All plugs and air lines of a robot enter through this panel, which closes the open back of a sheet steel cable box. The box is 136 mm wide and 147 mm high inside; its side walls have 4.5 mm holes 14 mm in from the mouth, at 18 and 132 mm above the inner floor. The box's lid carries about 4 kg of pneumatics. The panel holds sockets with M40, M25 and M16 threads (nuts 46, 29 and 19 mm across flats), two M12 air unions (14 mm), an M4 earth screw, a 40 mm square battery case with a 36 mm lid and two M4 screws 52 mm apart, and a 64 x 26 mm circuit board on two 4.2 mm standoffs 54 mm apart. Cells are changed from outside. It comes off for service with its plugs in place. The site is dry, and 1,000 are needed yearly.

Everything mounts through plain holes, so the panel is one laser-cut sheet of 2 mm DC01, folded twice and powder coated. Two lips, 22 mm deep, fit inside the box's walls without play, so lips and walls have to spring a little as the panel goes in. Each takes two pressed-in M4 nuts, so the panel is screwed on from the sides and its face stays free.

The panel is 146.5 mm high. Its upper edge touches the lid and helps to carry the pneumatics, while 0.5 mm of play remains at the floor.

The large sockets sit low. The M40 nut is 53 mm over its corners and the M25 nut 33.5 mm; with 50 mm between centres sideways they stay more than 6 mm apart however they are turned. The M16 socket and the air unions form a row above them. Battery case and board fill the top, side by side. A 37 mm square window lets the battery lid open outward.

CAD program (CadQuery, mm):

```python
"""Rear panel, in the robot's coordinates: the box's mouth is at x = -165, its inside toward +x, and its inner floor at z = 8."""

import cadquery as cq

CLEAR = {3: 3.4, 4: 4.5, 5: 5.5, 6: 6.6, 8: 9, 10: 11}  # ISO 273 medium


def both(size, middle=0):
    return (middle - size, middle + size)


BASE_L = 180
BOX_X, BOX_W, BOX_Z, SHEET = (-165, -BASE_L / 2), 140, (6, 157), 2
PANEL_LIP, PANEL_GAP = 22, 0.5
PANEL_SCREWS = [(BOX_X[0] + 14, z) for z in (26, 140)]  # x, z on both flanges
CLINCH = {4: (5.4, 7.9), 5: (6.4, 8.7)}  # self-clinching nuts: shank and body
EARTH_AT = (-50, 40)

# threads of the panel fittings
POWER_SOCKET = 40  # another shell than the signal socket's: the plugs can't be swapped
ROBOT_SOCKET = 25
USER_SOCKET = 16
AIR_UNION = 12
FITTING_PLAY = 0.4
POWER_AT, SIGNAL_AT, USER_AT, AIR_AT = (-14, 38), (36, 42), (0, 76), [(-24, 76), (24, 76)]  # y, z on the rear panel
BATTERY_LID = 36
BATTERY_AT = (-39, 117)
BATTERY_SCREWS = both(26)
BOARD_HOLES = both(27)
STANDOFF_D = 4.2
BATTERY_BOARD_AT = (46, 118)

width = BOX_W - 2 * SHEET
low, high = BOX_Z[0] + SHEET + PANEL_GAP, BOX_Z[1] - SHEET  # its top edge props the box's lid under the pneumatics

# the sheet, bent at an inner radius of its thickness
inside = (
    cq.Workplane("XY", origin=(BOX_X[0] + SHEET, 0, low))
    .box(PANEL_LIP, width - 2 * SHEET, high - low, centered=(False, True, False))
    .edges("|Z and <X")
    .fillet(SHEET)
)
panel = (
    cq.Workplane("XY", origin=(BOX_X[0], 0, low))
    .box(PANEL_LIP, width, high - low, centered=(False, True, False))
    .edges("|Z and <X")
    .fillet(2 * SHEET)
    .cut(inside)
)

rear = cq.Workplane("YZ", origin=(BOX_X[0], 0, 0))
for d, spots in (
    (POWER_SOCKET + FITTING_PLAY, [POWER_AT]),
    (ROBOT_SOCKET + FITTING_PLAY, [SIGNAL_AT]),
    (USER_SOCKET + FITTING_PLAY, [USER_AT]),
    (AIR_UNION + FITTING_PLAY, AIR_AT),
    (CLEAR[4], [(BATTERY_AT[0], BATTERY_AT[1] + z) for z in BATTERY_SCREWS] + [EARTH_AT]),
    (STANDOFF_D, [(BATTERY_BOARD_AT[0], BATTERY_BOARD_AT[1] + z) for z in BOARD_HOLES]),
):
    panel = panel.copyWorkplane(rear).pushPoints(spots).circle(d / 2).cutBlind(SHEET)

# the cells are changed from outside
battery_opening = (
    cq.Workplane("YZ", origin=(BOX_X[0], 0, 0))
    .center(*BATTERY_AT)
    .rect(BATTERY_LID + 1, BATTERY_LID + 1)
    .extrude(SHEET)
    .edges("|X")
    .fillet(2)
)
panel = panel.cut(battery_opening)

screw_holes = cq.Workplane("XZ").pushPoints(PANEL_SCREWS).circle(CLINCH[4][0] / 2).extrude(BOX_W / 2, both=True)
panel = panel.cut(screw_holes)

result = panel
```
